An M3 screw presses on a busbar with 250 N, and this part takes the reaction into a plastic ledge. It slides into a pocket 7 mm wide and 2.5 high, whose back wall is 3.5 mm from the screw's axis. The thrust lifts it against a shelf with a 3.4 mm slot, round at the axis and open to the front. The plastic should carry no more than 10 MPa for good. The part must line up with the screw by itself and not turn with it. Four per product make 80,000 a year.

The shelf's limit sets the size. A square of 6.7 mm, less its corners and the slot, bears on about 28 mm², so 250 N gives 9 MPa. A standard M3 hexagon nut would leave about 12 mm² and 20 MPa.

The square also solves the other two demands. It has 0.3 mm of play in the pocket and is 8.6 across its rounded corners, so it can't turn. Pushed to the back wall, its hole stands within about 0.2 mm of the screw's axis.

Mild steel strip 1.9 mm thick gives 3.8 turns of M3 thread and still slides into the 2.5 mm pocket. A progressive die pierces and blanks it with tapping in line, and zinc plating follows. The 1 mm corner radii ease it into the pocket.

The part in CadQuery (millimetres):

```python
"""Clamp nut."""

import cadquery as cq

SLIP = 0.3
SEAT_PITCH = 10
GUSSET = 3
BAY = SEAT_PITCH - GUSSET
CLAMP_D = 3
NUT_WIDE, NUT_T, NUT_CORNER = BAY - SLIP, 1.9, 1  # square plate nut: 250 N is 9 MPa on the shelf

result = (
    cq.Workplane("XY")
    .box(NUT_WIDE, NUT_WIDE, NUT_T, centered=(True, True, False))
    .edges("|Z")
    .fillet(NUT_CORNER)
    .faces(">Z")
    .workplane(origin=(0, 0, NUT_T))
    .hole(CLAMP_D)
)
```
